- Job: keep splashed coolant out of a robot's base, between the casting and a 2 mm steel closing plate.
- The opening's edge is a circle of 90 mm radius about the base's axis. Tangents join it to two 10 mm corner arcs, centred 95 mm behind the axis and 36 mm to each side.
- Round that edge the casting has a step 3.3 mm wide and 0.8 mm deep. The plate's eight screws lie outside it and pull the plate onto bare metal.
- The thin plate would bow between its screws under a stiff seal.
- It is opened now and then for a board or motor, and the seal should survive that.
- Yearly need: 1,200.

Because the plate lands on metal, the step alone decides how far the seal is squeezed. I fill its 0.8 mm with closed-cell foam of 1.2 mm, so it is compressed by a third. That seals with little force, and the 2 mm plate stays flat. A solid rubber of that thickness in so shallow a step would hold the plate off its seat.

The band starts at the opening's edge and is 3.1 mm wide, which leaves 0.2 mm to the step's outer wall. The step locates it, and since the screws lie outside, it needs no holes.

It is one closed loop without a joint, cut from sheet on a steel-rule die. A cord laid in and butted would leave a gap to leak.

The part in build123d (millimetres):

```python
"""Bottom gasket."""

import math
from build123d import *

GASKET = 1.2
REBATE = 3.3
BOTTOM_OPENING = [(0, 0, 90), (95, -36, 10), (95, 36, 10)]


def tangents(arcs):
    """For each arc (u, v, radius), the direction of the line that leaves it for the next."""
    return [math.atan2(b[1] - a[1], b[0] - a[0]) + math.asin((a[2] - b[2]) / math.dist(a[:2], b[:2])) for a, b in zip(arcs, [*arcs[1:], arcs[0]])]


def outline(arcs, inset=0):
    """A closed line of arcs (u, v, radius; negative if hollow) and their tangents, anticlockwise, drawn in by inset."""
    if len(arcs) == 1:
        return Wire.make_circle(arcs[0][2] - inset, Plane((*arcs[0][:2], 0)))
    ways, edges = tangents(arcs), []
    on = lambda arc, way: (arc[0] + (arc[2] - inset) * math.sin(way), arc[1] - (arc[2] - inset) * math.cos(way))
    for k, arc in enumerate(arcs):
        turn = (ways[k] - ways[k - 1]) % math.tau - (math.tau if arc[2] < 0 else 0)
        edges += [Edge.make_three_point_arc(on(arc, ways[k - 1]), on(arc, ways[k - 1] + turn / 2), on(arc, ways[k])),
                  Edge.make_line(on(arc, ways[k]), on(arcs[(k + 1) % len(arcs)], ways[k]))]
    return Wire(edges)


def grown(arcs, by):
    return [(u, v, r + by) for u, v, r in arcs]


edge = grown(BOTTOM_OPENING, REBATE - 0.2)
openings = [BOTTOM_OPENING]
holes = []
thick = GASKET

with BuildPart() as piece:
    with BuildSketch():
        add(Face(outline(edge)))
        for arcs in openings:
            add(Face(outline(arcs)), mode=Mode.SUBTRACT)
        for d, spots in holes:
            with Locations(*spots):
                Circle(d / 2, mode=Mode.SUBTRACT)
    extrude(amount=thick)

result = piece.solid()
```
